- Inside a robot's hollow forearm joint a drive tube spins at up to 1,410 rpm. This part keeps a 24 mm torch cable and two 8 mm leads from touching it.
- Datum: the floor of a seat in the forearm, 54.5 mm across and 10 mm deep. The way beyond the floor is 51 mm across.
- The part is held in that seat only and turns with the forearm, ±150°.
- Round it, from the seat's mouth to 239 mm from the datum, are turning parts with a 57 mm bore. A fixed cover with a 58 mm bore ends at 242 mm.
- The cables must not meet a turning edge or a step.
- Load: a few newtons of cable, which slides and twists.
- Yearly need: 400.

The bore matches the forearm's 51 mm, so the cables meet no step. Outside, the turning bore is 57 mm. A drawn tube of 55 mm fits between them with a 2 mm wall and 1 mm of air all round.

It is 247 mm long, so it ends 5 mm past the cover and the leads never reach the spinning tube's edge. The far end is chamfered outside. Inside, a chamfer is not enough: this end turns ±150° with the forearm, and a 0.5 mm chamfer would leave two corners where the leads slide and twist. So the inner rim is rounded to a 1 mm radius and polished; with the outer chamfer, that leaves 0.5 mm of flat on the 2 mm wall.

One end is turned to 54.59 mm for a press fit of 0.09 mm in the seat. That much is safe in so thin a wall: the hoop stress is about 0.09 / 54.5 × 70,000 = 115 MPa, well within 6061-T6. The turned part is 11 mm long, so the full diameter stays out of the 10 mm seat. Aluminium also keeps the forearm light.

CAD program (FreeCAD, mm):

```python
"""Liner."""

import math
import FreeCAD as App
import Part
from FreeCAD import Vector

LEAD_IN = 0.5  # chamfer at the tube's ends
Z = Vector(0, 0, 1)
ORIGIN = Vector(0, 0, 0)

LINER, LINER_BORE, LINER_SEAT, LINER_GRIP, LINER_LENGTH = 55, 51, 54.5, 10, 247
LINER_PRESS = 0.09
LINER_RIM = 1  # radius of the far end's inner rim, polished: the leads slide on it

bore = LINER_BORE / 2
seat = (LINER_SEAT + LINER_PRESS) / 2
outer = LINER / 2

# Half section in the XZ plane, from the rim down the bore and back up the outside
LINER_SECTION = [
    Vector(bore, 0, LINER_LENGTH - LINER_RIM),
    Vector(bore, 0, 0),
    Vector(seat - LEAD_IN, 0, 0),
    Vector(seat, 0, LEAD_IN),
    Vector(seat, 0, LINER_GRIP + 1),
    Vector(outer, 0, LINER_GRIP + 2),
    Vector(outer, 0, LINER_LENGTH - LEAD_IN),
    Vector(outer - LEAD_IN, 0, LINER_LENGTH),
    Vector(bore + LINER_RIM, 0, LINER_LENGTH),
]
reach = LINER_RIM * (1 - math.sqrt(0.5))
rim = Part.Arc(LINER_SECTION[-1], Vector(bore + reach, 0, LINER_LENGTH - reach), LINER_SECTION[0]).toShape()

profile = Part.Face(Part.Wire(Part.makePolygon(LINER_SECTION).Edges + [rim]))
liner = profile.revolve(ORIGIN, Z, 360)

result = liner
Part.show(result)
```
